On the driven shaft of a Roots vacuum pump the timing gear is made in two parts, and this one joins the toothed ring to the shaft, at 6,000 rpm and up to 3.2 N m, in thrown oil. It takes up 14 mm of a 20 mm shaft between a 28 mm shim ring and an M20 × 1 nut, over a key 6 mm wide and 12 mm long that stands 2.5 mm out of the shaft. Measured from the shim, the toothed ring has a recess of 56 mm diameter up to 7 mm and a 32 mm bore from there to 14 mm; it must run true, turn a degree each way while the rotors are timed, and then be clamped by four M4 × 12 screws on a 43 mm circle, which pass through 7 mm of ring, and 1,500 hubs are needed a year.

The key fixes the hub's angle, so the adjustment has to lie between hub and toothed ring. The hub therefore has a round pilot for the ring to turn on and a flange to clamp it against.

The pilot measures 31.98 mm, 0.02 mm under the ring's bore. It is ground in one chucking with the 20 mm bore, so that the teeth run true to the shaft. A relief 0.3 mm deep at its foot lets the wheel run out beside the flange.

The flange is 54 mm in diameter and 7 mm thick. The screws reach 5 mm into its threads, seven turns. With 3 kN in each and a friction of 0.1, they hold 4 × 3,000 × 0.1 × 0.0215 = 26 N m, eight times the peak torque.

No teeth run on this part, so it is turned from C45 and left unhardened; the keyway is broached. Above the keyway 2.9 mm of wall remain under the relief.

CAD program (FreeCAD, mm):

```python
"""Gear hub. Keyed on the driven shaft; it centres the gear ring."""

import math
import FreeCAD as App
import Part
from FreeCAD import Vector

JOURNAL_D = 20
RELIEF_W = 2
WHEEL_RELIEF = 0.3
GEAR_W = 14
GEAR_FLANGE_D, GEAR_FLANGE_T, GEAR_PILOT, GEAR_PILOT_PLAY = 54, 7, 32, 0.02
GEAR_PCD = 43
GEAR_SCREW = 4
GEAR_KEY = (6, 12, 3.5)
KEYWAY_R = 0.5


def polar(radius, degrees):
    return radius * math.cos(math.radians(degrees)), radius * math.sin(math.radians(degrees))


def bolt_circle(d, count, start=0):
    return [polar(d / 2, start + 360 * k / count) for k in range(count)]


def turned(*profile):
    """Revolves a half section of (radius, z) about z."""
    points = [Vector(radius, 0, z) for radius, z in profile]
    face = Part.Face(Part.makePolygon(points + points[:1]))
    return face.revolve(Vector(0, 0, 0), Vector(0, 0, 1), 360)


def relief(radius, z, way, deep):
    """Half section of a groove that begins at z."""
    return [(radius - deep, z), (radius - deep, z + way * RELIEF_W)]


def keyway_top(key, d):
    wide, _, deep = key
    return d / 2 + wide - deep + 0.3


def keyway(key, d, length):
    top = keyway_top(key, d)
    slot = Part.makeBox(top, key[0], length, Vector(0, -key[0] / 2, 0))
    corners = [e for e in slot.Edges
               if abs(e.CenterOfMass.x - top) < 1e-6 and abs(e.CenterOfMass.z - length / 2) < 1e-6
               and abs(e.BoundBox.ZLength - length) < 1e-3]
    return slot.makeFillet(KEYWAY_R, corners)


GEAR_SCREWS = bolt_circle(GEAR_PCD, 4, 45)

bore, pilot, r = JOURNAL_D / 2, (GEAR_PILOT - GEAR_PILOT_PLAY) / 2, GEAR_FLANGE_D / 2
hub = turned((bore, 0.5), (bore + 0.5, 0), (r - 0.5, 0), (r, 0.5), (r, GEAR_FLANGE_T - 0.5), (r - 0.5, GEAR_FLANGE_T), *relief(GEAR_PILOT / 2, GEAR_FLANGE_T, 1, WHEEL_RELIEF),
             (pilot, GEAR_FLANGE_T + RELIEF_W), (pilot, GEAR_W - 0.5), (pilot - 0.5, GEAR_W), (bore + 0.5, GEAR_W), (bore, GEAR_W - 0.5))
hub = hub.cut(keyway(GEAR_KEY, JOURNAL_D, GEAR_W))
for x, y in GEAR_SCREWS:
    hub = hub.cut(Part.makeCylinder(GEAR_SCREW / 2, GEAR_W, Vector(x, y, 0)))

result = hub.removeSplitter()
Part.show(result)
```
